A 10 kg power unit, one rack unit high, hangs in a 19-inch rack by its two front corners only. This part joins one side wall to the rack rail.

Datum: outer face of the side wall, front plane of the part, mid-height.
- Side wall: four M4 threads, 15 and 32 mm behind the front plane, 14 mm above and below the middle. Their screws are the thin-head countersunk kind, 6.6 mm across the head instead of the usual 8.4 mm.
- Rail: M6 screws 11.55 mm outboard, 31.75 mm apart about the middle. The part must lie flat on the rail and allow for rack tolerance.
- The rail's edge is 4 mm outboard of the wall; the unit slides in past it.
- Outer edge at most 20.5 mm outboard; height at most 44.4 mm.
- On one side of the unit, an M6 clinch nut with an 8.75 mm shank takes a bonding screw midway between the rail screws.
- Load per side: 50 N, acting 150 mm behind the rail.
- 4,000 a year, for left and right.

The weight tries to tip the unit backwards, so the lower rail screw pulls on the flange: 50 N x 150 mm / 38 mm = 197 N. At 8.5 mm from the bend, and taking half the height as working, that gives about 115 N/mm² in 2 mm sheet. 1 mm sheet would see four times as much and yield, so this is 2 mm DC01.

The shape is a plain angle, turret-punched and bent once, with a 42 mm leg that covers both columns of wall screws. Those are countersunk: only 2 mm remains between leg and rail, less than a raised M4 head. The rail slots are 10 x 7 mm, long sideways to take up rack tolerance.

Everything is symmetrical about mid-height, so the same piece turned over serves the other side. Both carry the 8.75 mm hole, though only one gets the nut. The nut stands on the front, which leaves the back flat on the rail.

The part in FreeCAD (millimetres):

```python
"""Rack ear. About the middle of its outer corner; turned over, it serves the other side."""

import FreeCAD as App
import Part
from FreeCAD import Vector
import math

EAST = Vector(1, 0, 0)
SHEET = 1
BEND_R = 1
CLEAR = {2.2: 2.4, 2.5: 2.7, 3: 3.3, 4: 4.3, 5: 5.5}
FLAT_HEAD = {3: 4.6, 4: 6.6}
WIDTH = 444
HEIGHT = 44
MID = HEIGHT / 2
WALL_X = WIDTH / 2 - SHEET
RACK_W, RACK_HOLES, RACK_PITCH, RACK_SLOT = 482.6, 465.1, 31.75, (10, 7)
EAR_T = 2
EAR_L = 42
EAR_SCREWS = [(y, z) for y in (-15, -32) for z in (-14, 14)]
EAR_HOLE_X = RACK_HOLES / 2 - WALL_X
PANEL_R = 1.5
EARTH_CLINCH_D = 8.75


def outline(parts):
    """The face within a closed run of lines and arcs: two points make a line, three an arc."""
    edges = [
        Part.LineSegment(*p).toShape() if len(p) == 2 else Part.Arc(*p).toShape()
        for p in parts
    ]
    return Part.Face(Part.Wire(edges))


def folded(length, reach, t, r=BEND_R):
    """The section of an angle of sheet with its outer corner at the origin and a bend of inside radius r."""
    def at(x, y):
        return Vector(x, y, -MID)

    c = r + t  # the bend's centre is this far in from both outer faces
    outer, inner = c - c * math.sqrt(0.5), c - r * math.sqrt(0.5)
    return outline([
        (at(0, -length), at(0, -c)),
        (at(0, -c), at(outer, -outer), at(c, 0)),
        (at(c, 0), at(reach, 0)),
        (at(reach, 0), at(reach, -t)),
        (at(reach, -t), at(c, -t)),
        (at(c, -t), at(inner, -inner), at(t, -c)),
        (at(t, -c), at(t, -length)),
        (at(t, -length), at(0, -length)),
    ])


def slot(x, z, length, width, depth):
    """A slot along x, cut from y = 0 toward the rear."""
    r = width / 2
    a, b = x - length / 2 + r, x + length / 2 - r
    face = outline([
        (Vector(a, 0, z - r), Vector(b, 0, z - r)),
        (Vector(b, 0, z - r), Vector(b + r, 0, z), Vector(b, 0, z + r)),
        (Vector(b, 0, z + r), Vector(a, 0, z + r)),
        (Vector(a, 0, z + r), Vector(a - r, 0, z), Vector(a, 0, z - r)),
    ])
    return face.extrude(Vector(0, -depth, 0))


def countersinks(points, out, d, t=SHEET):
    hole_r, head_r = CLEAR[d] / 2, FLAT_HEAD[d] / 2
    tools = []
    for at in points:
        hole = Part.makeCylinder(hole_r, t, at, -out)
        head = Part.makeCone(head_r, hole_r, head_r - hole_r, at, -out)
        tools.append(hole.fuse(head))
    return tools


reach = RACK_W / 2 - WALL_X
ear = folded(EAR_L, reach, EAR_T).extrude(Vector(0, 0, HEIGHT))
corners = [
    e for e in ear.Edges
    if abs(e.CenterOfMass.x - reach) < 0.01 and abs(abs(e.CenterOfMass.z) - MID) < 0.01
]
ear = ear.makeFillet(PANEL_R, corners)

cuts = [slot(EAR_HOLE_X, z, *RACK_SLOT, EAR_T) for z in (-RACK_PITCH / 2, RACK_PITCH / 2)]
# the bonding nut stands on the front, so the back lies flat on the rail
cuts.append(Part.makeCylinder(EARTH_CLINCH_D / 2, EAR_T, Vector(EAR_HOLE_X, 0, 0), Vector(0, -1, 0)))
cuts += countersinks([Vector(EAR_T, y, z) for y, z in EAR_SCREWS], EAST, 4, EAR_T)
for tool in cuts:
    ear = ear.cut(tool)

result = ear.removeSplitter()
Part.show(result)
```
